A leaf spring in a prosthetic foot, 40 mm wide and 9 mm thick, is sandwiched at its front end between a shoe below and your piece above, with a thin plastic liner on each face.

Datum: the centre of the shoe, which is 28 mm long and 40 mm wide. It has four M4 tapped holes, 8.5 mm ahead and behind and 11 mm to each side. The screws pass through the spring.

At heel strike the spring's nose pulls up on your piece with about 2 kN. Toward the heel the spring flexes freely as it leaves the joint. The joint lies in an opening 39 mm long and 42.2 mm wide, with 5 mm free above the liner, under a soft cover that must not be chafed. Make 300 a year.

Four screws share 2 kN, 500 N each, so the piece needs little thickness. What matters is even pressure and a kind edge for the glass fibre.

It is a 28 x 40 mm plate, the same plan as the shoe, 3.5 mm thick. An M4 countersink is 2.2 mm deep, which leaves 1.3 mm of straight hole beneath it. The heads sit flush, and the top edges have 0.5 mm chamfers, so the cover has nothing sharp to rub on.

On the clamping face the rear edge is rounded to 1.5 mm. The spring bends there, and a square edge would mark its outer fibres through the liner. The front edge stays square, since the spring ends there.

It is milled from 7075-T6: the clamping face and the rounded mouth first, then turned over, faced to thickness and countersunk.

The part in CadQuery (millimetres):

```python
"""Nose clamp. Its origin is in the clamping face, over the shoe's centre; x points to the heel, z away from the spring."""

import cadquery as cq

EDGE = 0.5
CLEARANCE = {4: 4.5, 5: 5.5, 6: 6.6, 10: 11}
SUNK_HEAD = 2.24  # ISO 10642: head over thread diameter
LEAF_W = 40
SHOE_L = 28
NOSE_CLAMP_T = 3.5
NOSE_CLAMP_R = 1.5
NOSE_SCREW = 4
NOSE_SCREW_PITCH = (17, 22)

result = (
    cq.Workplane("XY")
    .box(SHOE_L, LEAF_W, NOSE_CLAMP_T, centered=(True, True, False))
    .edges(">X and <Z")
    .fillet(NOSE_CLAMP_R)
    .faces(">Z")
    .edges()
    .chamfer(EDGE)
    .faces(">Z")
    .workplane(origin=(0, 0, NOSE_CLAMP_T))
    .rarray(*NOSE_SCREW_PITCH, 2, 2)
    .cskHole(CLEARANCE[NOSE_SCREW], SUNK_HEAD * NOSE_SCREW, 90)
)
```
